Cover the hull side of a robot's left track unit against grit and spray. 30 a year.

Datum: midway between the low axles, x rearwards, y up. Axles lie at (±260, 0) and (0, 120), ground at y = −76.5. Depths run from the belt's middle towards the hull. Wheels end at 42 mm, and the hull's flat side is at 73. M3 standoffs end at 70, at (−200, −16), (0, −8), (200, −16) and (0, 85).

The hull's mountings pass through: a 62 mm collar at (260, 0); a 152 × 65 mm block with 7.5 mm corners, centred at (132.6, 64.9), its long side falling 24.8° rearwards; and a 14 mm wide neck from the collar to (205.2, 58.9). The belt adjuster at (−260, 0) is reached through an opening for a standard 30 mm plug, for panels up to 3.2 mm. Stay 12 mm off the ground.

A shell 642 mm long at 30 a year suits vacuum forming: one simple mould, and ABS takes knocks and paint. The outline lies 61 mm round the three axles, which keeps it 15.5 mm above the ground.

It is 30 mm deep, from 43 mm off the belt's middle, just past the wheels, to the hull's side at 73. The edge has a 27 mm radius, so the sheet draws over it without a sharp corner to thin it. The wall is 3 mm: it fills the gap between standoffs and hull, and still takes the plug. The four M3 are countersunk to keep the face flush, though all lie outside the hull's outline, the nearest by 7 mm.

The openings are trimmed after forming. They follow the hull's collar, block and neck with 1 mm to spare all round, and the adjuster gets a plain 30 mm hole.

CAD program (FreeCAD, mm):

```python
"""Left inner cover. x and y are the brief's; z = 0 is the open rim, 43 mm from the belt's middle, and z runs towards the hull."""

import math
import FreeCAD as App
import Part
from FreeCAD import Vector

WHEEL_Y = 260  # low wheels, ahead of and behind the top wheel
WHEEL_RISE = 120
WHEEL_R = 64.5
BELT_T = 7
BELT_R = WHEEL_R + BELT_T
CLEAT_H = 5
WHEEL_Z = BELT_R + CLEAT_H
SLOPE = math.degrees(math.atan2(WHEEL_RISE, WHEEL_Y))
PLUG_HOLE = 30  # the way to the belt adjuster
COVER_DEPTH = 30
COVER_R = 61
COVER_EDGE = 27
COVER_WALL = 3
COVER_SCREWS = [(-200, -16), (0, -8), (200, -16), (0, 85)]
HULL_TAIL = (WHEEL_Y, 87)  # centre of the hull's round rear end: rearwards, and above the ground
BRACE_S = (70, 207)
BRACE_N = (-29, 21)
BOSS_D = 15
COLLAR_D = 62
CLEAR = {2: 2.4, 2.5: 2.9, 3: 3.4, 4: 4.5, 5: 5.5, 6: 6.6, 8: 9}
SUNK_HEAD = 2.24  # ISO 10642, times the thread


def sin(degrees):
    return math.sin(math.radians(degrees))


def cos(degrees):
    return math.cos(math.radians(degrees))


def countersunk(shape, size, depth, at, z):
    """The shape with countersunk screw holes down from height z."""
    head = (SUNK_HEAD * size - CLEAR[size]) / 2
    for x, y in at:
        shape = shape.cut(Part.makeCylinder(CLEAR[size] / 2, depth, Vector(x, y, z - depth)))
        shape = shape.cut(Part.makeCone(CLEAR[size] / 2, SUNK_HEAD * size / 2, head, Vector(x, y, z - head)))
    return shape


def polygon(points, z=0):
    corners = [Vector(x, y, z) for x, y in points]
    return Part.makePolygon(corners + corners[:1])


def bar_between(a, b, width, z):
    """A straight bar's outline, with its ends square at a and b."""
    length = math.hypot(b[0] - a[0], b[1] - a[1])
    dx = -(b[1] - a[1]) / length * width / 2
    dy = (b[0] - a[0]) / length * width / 2
    return polygon([(a[0] - dx, a[1] - dy), (b[0] - dx, b[1] - dy), (b[0] + dx, b[1] + dy), (a[0] + dx, a[1] + dy)], z)


def track_outline(radius):
    """The rounded triangle that lies at this radius round the three wheels."""
    return polygon([(-WHEEL_Y, 0), (WHEEL_Y, 0), (0, WHEEL_RISE)]).makeOffset2D(radius)


def pod_point(s, n):
    """The cover's (x, y) of a point of the hull's side: s runs forwards up the hull's slope from the centre of its rear end, and n square to it."""
    return HULL_TAIL[0] - s * cos(SLOPE) + n * sin(SLOPE), HULL_TAIL[1] - WHEEL_Z + s * sin(SLOPE) + n * cos(SLOPE)


def cover_body(wall=0):
    """A side housing as a solid, or the room inside it."""
    depth = COVER_DEPTH - wall
    body = Part.Face(track_outline(COVER_R - wall)).extrude(Vector(0, 0, depth))
    rim = [e for e in body.Edges if e.CenterOfMass.z > depth - 0.01]
    return body.makeFillet(COVER_EDGE - wall, rim)


def make_outer_cover():
    cover = cover_body().cut(cover_body(COVER_WALL))
    return countersunk(cover, 3, COVER_WALL, COVER_SCREWS, COVER_DEPTH)


def hull_end(gap, z, height):
    """All that stands out of a hull end, and this gap round it."""
    (near, far), (low, high) = BRACE_S, BRACE_N
    collar = Part.makeCylinder(COLLAR_D / 2 + gap, height, Vector(WHEEL_Y, 0, z))
    corners = [pod_point(near, low), pod_point(near, high), pod_point(far, high), pod_point(far, low)]
    block = Part.Face(polygon(corners, z).makeOffset2D(BOSS_D / 2 + gap)).extrude(Vector(0, 0, height))
    neck = bar_between((WHEEL_Y, 0), pod_point(near, high), BOSS_D + 2 * gap - 1, z)
    neck = Part.Face(neck).extrude(Vector(0, 0, height))
    return collar.multiFuse([block, neck]).removeSplitter()


# The ways for the hull's collar, block and neck, and to the belt adjuster
hole_depth = COVER_DEPTH / 2
hole_z = COVER_DEPTH - hole_depth

cover = make_outer_cover()
cover = cover.cut(hull_end(1, hole_z, hole_depth))
cover = cover.cut(Part.makeCylinder(PLUG_HOLE / 2, hole_depth, Vector(-WHEEL_Y, 0, hole_z)))

result = cover.removeSplitter()
Part.show(result)
```
